- Gives the centre wing its section and passes lift from the skins to two tubes.
- Datum: leading edge and chord line of the section, in mm. Chord 507.
- Skins, inside: 61 apart at 60 behind the leading edge, 65 at 143, 47 at 300.
- Main tube, 55 diameter: 143.2 behind, 9.8 above the chord line.
- Rear tube, 25 diameter: 358.6 behind, 10.0 above.
- A bundle of cables and a fuel hose, about 25 across, passes at 228 behind, 12 above.
- Foam is poured into the wing after the ribs are in, and must get past the rib ahead of the main tube.
- Load: about 290 N of lift per rib at 3.8 g.
- 120 a year.

Lift of 290 N spread over the main tube's 55 mm and a 6 mm plate presses at 0.9 MPa, so thin plywood is ample. Laser cutting gives the curved outline and every hole in one pass, and the wood bonds to both skins and tubes.

The outline lies 0.1 mm inside the skins for glue and stops 16 mm short of the trailing edge, where the section grows too thin to be useful. The tube holes are 0.1 mm larger all round.

The main tube nearly fills the wing. Only about 6 mm of wood remains above it and 4 below, so the rib needs careful handling until the skins are on.

The cables get a 36 mm hole with 11 mm of wood above and below. Another 36 mm hole in the nose lets the foam through, and a 25 mm hole ahead of the rear tube saves weight.

The model, in CadQuery:

```python
"""Centre rib."""

import math
import cadquery as cq

SIDES = (1, -1)  # upper, lower
BOND = 0.1
PLY = 6
SKIN = 1
WING_LE, WING_BOTTOM, INCIDENCE = 1106.5, 662, 3.5  # the flat underside is level
ROOT_CHORD = 507
LOWER_NOSE = 0.16  # share of the chord ahead of the flat underside
MAIN_SPAR = (1250, 695)
MAIN_D = 55
REAR_SPAR = (1465, 682)
REAR_D = 25
LOOM_Y, LOOM_Z, LOOM_D = 1335, 692, 36  # way for cables and fuel hose
RIB_HOLES, RIB_RAIL, RIB_TAIL = (60, 300), 11, 16  # behind the nose; wood left above and below; short of the trailing edge
FLAP_RADIUS, FLAP_CHORD, WEDGE = 10.5, 88, 112  # nose inside the skin; hinge to trailing edge; straight run of the fixed skin


def tan(degrees):
    return math.tan(math.radians(degrees))


def heading(degrees):
    return math.cos(math.radians(degrees)), math.sin(math.radians(degrees))


FLAP_ANGLE = math.degrees(math.asin(FLAP_RADIUS / FLAP_CHORD))


def wing_foil(chord, way):
    return (chord, WEDGE, tan(2 * FLAP_ANGLE - INCIDENCE)) if way > 0 else (chord, chord * (1 - LOWER_NOSE), tan(INCIDENCE))


def foil_height(foil, s):
    chord, run, slope = foil
    share = max(s, 0) / (chord - run)
    return slope * (math.sqrt(share) * (run * (1.5 - share / 2) + (chord - run) * (1 - share)) if share < 1 else chord - s)


def foil_points(foil, way, out, stop):
    """One side from nose to wedge, so far outside the skin's inner face, and its end on the wedge."""
    chord, run, slope = foil
    nose, points = chord - run, []
    for k in range(17):
        p = k / 16
        ahead = cq.Vector(2 * nose * p, slope * (1.5 * run + nose - 3 * p * p * (run / 2 + nose))).normalized()
        points.append((nose * p * p - out * ahead.y, way * (foil_height(foil, nose * p * p) + out * ahead.x)))
    lift = cq.Vector(slope, way).normalized() * out
    return points, (stop + lift.x, way * slope * (chord - stop) + lift.y)


def in_wing(y, z):
    cos, sin = heading(INCIDENCE)
    y, z = y - WING_LE, z - (WING_BOTTOM + SKIN + ROOT_CHORD * sin)
    return y * cos - z * sin, y * sin + z * cos


def rib_hole(s):
    """Place and diameter of a lightening hole."""
    above, below = (foil_height(wing_foil(ROOT_CHORD, way), s) for way in SIDES)
    return s, (above - below) / 2, min(round(above + below - 2 * RIB_RAIL), LOOM_D)


def make_centre_rib():
    (upper, upper_end), (lower, lower_end) = (
        foil_points(wing_foil(ROOT_CHORD, way), way, -BOND, ROOT_CHORD - RIB_TAIL) for way in SIDES
    )
    holes = [
        (*in_wing(*MAIN_SPAR), MAIN_D + 2 * BOND),
        (*in_wing(*REAR_SPAR), REAR_D + 2 * BOND),
        (*in_wing(LOOM_Y, LOOM_Z), LOOM_D),
    ] + [rib_hole(s) for s in RIB_HOLES]

    rib = (
        cq.Workplane("XY")
        .spline(upper, parameters=list(range(len(upper))))
        .lineTo(*upper_end)
        .lineTo(*lower_end)
        .lineTo(*lower[-1])
        .spline(lower[::-1], parameters=list(range(len(lower))))
        .close()
    )
    for x, y, d in holes:
        rib = rib.moveTo(x, y).circle(d / 2)
    return rib.extrude(PLY)


result = make_centre_rib()
```
